- Spreads the light of an LED tape round the rear left corner of a patrol robot's plastic body.
- The tape is 5 mm high and 1.5 mm thick, stuck on the body; its lead comes through the wall at mid-length.
- Seen from above, from the robot's centre, the body's face passes these points, in mm to the rear and to the left: 341 and 279, 404 and 243, 430 and 188. The lamp runs between the outer two.
- The face leans inward by 6 to 7 degrees as it rises.
- It should show as an even white strip, not as dots.
- Rain, sun, and the odd brush against a hedge. No other load.
- 60 a year; the other rear corner is the mirror image, and the front ones curve differently.

The strip bends round a corner whose curve changes all the way, on a wall that leans, and even the other rear corner needs its mirror image. A mould for 60 a year makes no sense, so it is printed in white nylon, which scatters light by itself.

It is a band 14 mm high that stands 6.5 mm off the body and follows its curve, with 0.15 mm left for the adhesive. A channel 5.8 mm high runs along its back over the tape. The wall in front of the LEDs is 2 mm, and 3 mm of air lies between it and the tape, so the dots can blend.

Above and below the channel 4.1 mm of solid edge remains as a bonding face. The channel stops 4 to 6 mm short of each end, which closes the lamp and hides the tape's ends.

The model, in build123d:

```python
"""Rear left lamp. From the robot's centre, x runs to the rear and y to the right; z runs up from the lamp's lower edge."""

import math
from build123d import *

HULL = [(140, -443, 457, 310, 5.4), (440, -418, 438, 295, 5.3), (740, -370, 399, 256, 4.7), (1040, -299, 328, 180, 3.3)]
TAIL_RAKE = (740, 401, 14.5)  # not used for this lamp: it counts only where raked is True
LAMPS = {"front": (447, 213.5, 237), "rear": (437, 309.5, 327)}  # z, and from where to where round the body, in degrees
LAMP_H = 14
LAMP_OUT = 6.5
LAMP_WALL = 2
TAPE_H = 5


def tan(degrees):
    return math.tan(math.radians(degrees))


def hull_row(z, raked=False):
    """Nose, tail, half width and fullness at height z, on the cubic through the rows."""
    weights = [math.prod((z - other[0]) / (row[0] - other[0]) for other in HULL if other is not row) for row in HULL]
    nose, tail, half, n = (sum(w * row[i] for w, row in zip(weights, HULL)) for i in range(1, 5))
    return nose, TAIL_RAKE[1] - (z - TAIL_RAKE[0]) * tan(TAIL_RAKE[2]) if raked else tail, half, n


def oval_point(row, turn):
    nose, tail, half, n = row
    c, s = math.cos(turn), math.sin(turn)
    reach = (abs(c) ** n + abs(s) ** n) ** (-1 / n)
    return Vector((tail if c > 0 else -nose) * c * reach, half * s * reach)


def hull_point(z, turn, out=0.0, raked=False):
    """The point at height z that lies `out` outside the hull, measured square to it."""
    row = hull_row(z, raked)
    here, along = oval_point(row, turn), oval_point(row, turn + 0.001) - oval_point(row, turn - 0.001)
    normal = Vector(along.Y, -along.X).normalized()
    lean = (oval_point(hull_row(z + 1, raked), turn) - here).dot(normal)
    return here + normal * out * math.hypot(1, lean) + Vector(0, 0, z)


def lamp_band(end, side, inner, outer, half, short):
    """A band round the corner between two offsets from the shell, `short` degrees short of each end."""
    z, start, stop = LAMPS[end]
    turns = [-side * math.radians(start + short + (stop - start - 2 * short) * k / 8) for k in range(9)]
    wires = []
    for height in (z - half, z + half):
        a, b = ([hull_point(height, t, out) for t in turns] for out in (inner, outer))
        wires.append(Wire([Edge.make_spline(a), Edge.make_line(a[-1], b[-1]), Edge.make_spline(b[::-1]), Edge.make_line(b[0], a[0])]))
    return Solid.make_loft(wires, ruled=True).moved(Pos(0, 0, LAMP_H / 2 - z))


end = "rear"
side = -1

with BuildPart() as part:
    add(lamp_band(end, side, 0.15, LAMP_OUT, LAMP_H / 2, 0))
    add(lamp_band(end, side, -1, LAMP_OUT - LAMP_WALL, TAPE_H / 2 + 0.4, 0.6), mode=Mode.SUBTRACT)

result = part.part
```
